- Keeps spray out of a drone's rear electronics bay, between its roof plate and a flat screwed lid.
- The opening is 72 × 128 mm with R6 corners; the lid reaches 14 mm past it on every side.
- Eight nuts stand on the plate, 7.9 mm in diameter and 2 mm high. From the opening's middle they are at the corners (±43, ±71) and halfway along each side.
- The lid is screwed down until it rests on the nuts.
- The lid is thin sheet, so the seal must not need much force between screws.
- Opened for service now and then, and used again.
- Rain, detergent, and summer heat under a canopy.
- 240 a year.

The nuts fix the closed gap at 2 mm. Closed-cell foam 3 mm thick is then squeezed by a third, enough to follow a slightly bowed lid and soft enough not to bow it further. Closed cells do not soak up water along the edge.

The gasket is one frame, 100 × 156 mm outside with R6 corners, so it has no joints to leak. It covers the lid's whole 14 mm border.

Each nut passes through an 8.2 mm hole. That leaves 2.9 mm of foam on either side, so the seal runs unbroken both inside and outside the screws. The holes also locate the frame while the lid goes on.

A steel-rule die cuts outline, window and holes in one stroke.

CAD program (CadQuery, mm):

```python
"""Hatch gasket."""

import cadquery as cq

REAR_OPENING = (72, 128)
REAR_SCREWS = 3  # how many stand along a side
HATCH_LAND, HATCH_CORNER = 14, 6
HATCH_GASKET = 3


def hatch_screws(opening, screws):
    """At even steps round the opening, from its middle."""
    (length, width), last = (size + HATCH_LAND for size in opening), screws - 1
    return [(length * (i / last - 0.5), width * (j / last - 0.5)) for i in range(last + 1) for j in range(last + 1) if {i, j} & {0, last}]


def rounded_plate(length, width):
    return cq.Workplane("XY").rect(length, width).extrude(HATCH_GASKET).edges("|Z").fillet(HATCH_CORNER)


def hatch_gasket(opening, screws):
    return (
        rounded_plate(*(size + 2 * HATCH_LAND for size in opening))
        .cut(rounded_plate(*opening))
        .faces(">Z")
        .workplane(origin=(0, 0, 0))
        .pushPoints(hatch_screws(opening, screws))
        .hole(8.2)
    )


result = hatch_gasket(REAR_OPENING, REAR_SCREWS)
```
